Background: a drill rig's hydraulic tank holds about 320 litres and is bolted to a deck. This is the tank's bottom, which also fixes it.

Requirements, measured from the tank's middle:
- The welded walls stand on it, 1,150 × 660 mm outside.
- The deck has four M16 threads at ±500 lengthwise and ±360 across. Their flange bolts have heads 35 mm across and must be reached from above.
- A drain plug, M24 × 1.5 with 14 mm of thread, screws in from below at 315 rearward and 160 to the left. The deck has a 70 mm opening there.
- Tank, oil and the cooler and filter on top weigh some 500 kg, on a machine that jolts.
- It must stay oil-tight.
- 40 a year.

One plate can be bottom, feet and drain boss together, which avoids welding separate brackets to thin tank walls. It is laser-cut from 15 mm S355.

The drain sets the thickness: the plug has 14 mm of thread, and 15 mm takes all of it without a welded-in boss that could leak.

At 1,190 × 780 mm the plate reaches 20 mm past the walls at the ends, enough for an outside weld, and 60 mm past them along the sides, where the bolts are. Bolt centres lie 30 mm from the wall, so a 35 mm head clears it by 12.5 mm before the weld. Another 30 mm remain to the plate's edge.

The bolt holes are 17.5 mm, all outside the oil space. Corners are rounded to 20 mm.

CAD program (CadQuery, mm):

```python
"""Oil tank floor."""

import cadquery as cq

CLEAR = {3: 3.4, 6: 6.6, 8: 9, 10: 11, 12: 13.5, 16: 17.5, 20: 22, 24: 26}
OIL_X = (-4250, -3100)
OIL_Y = 330
OIL_DRAIN = (-315, 160)
FOOT_T = 15
FOOT_HOLES = (1000, 720)

result = (
    cq.Workplane("XY")
    .rect(OIL_X[1] - OIL_X[0] + 40, 2 * OIL_Y + 120)
    .extrude(FOOT_T)
    .edges("|Z")
    .fillet(20)
    .cut(cq.Workplane("XY").rarray(*FOOT_HOLES, 2, 2).circle(CLEAR[16] / 2).extrude(FOOT_T))
    .cut(cq.Workplane("XY").center(*OIL_DRAIN).circle(24 / 2).extrude(FOOT_T))
)
```
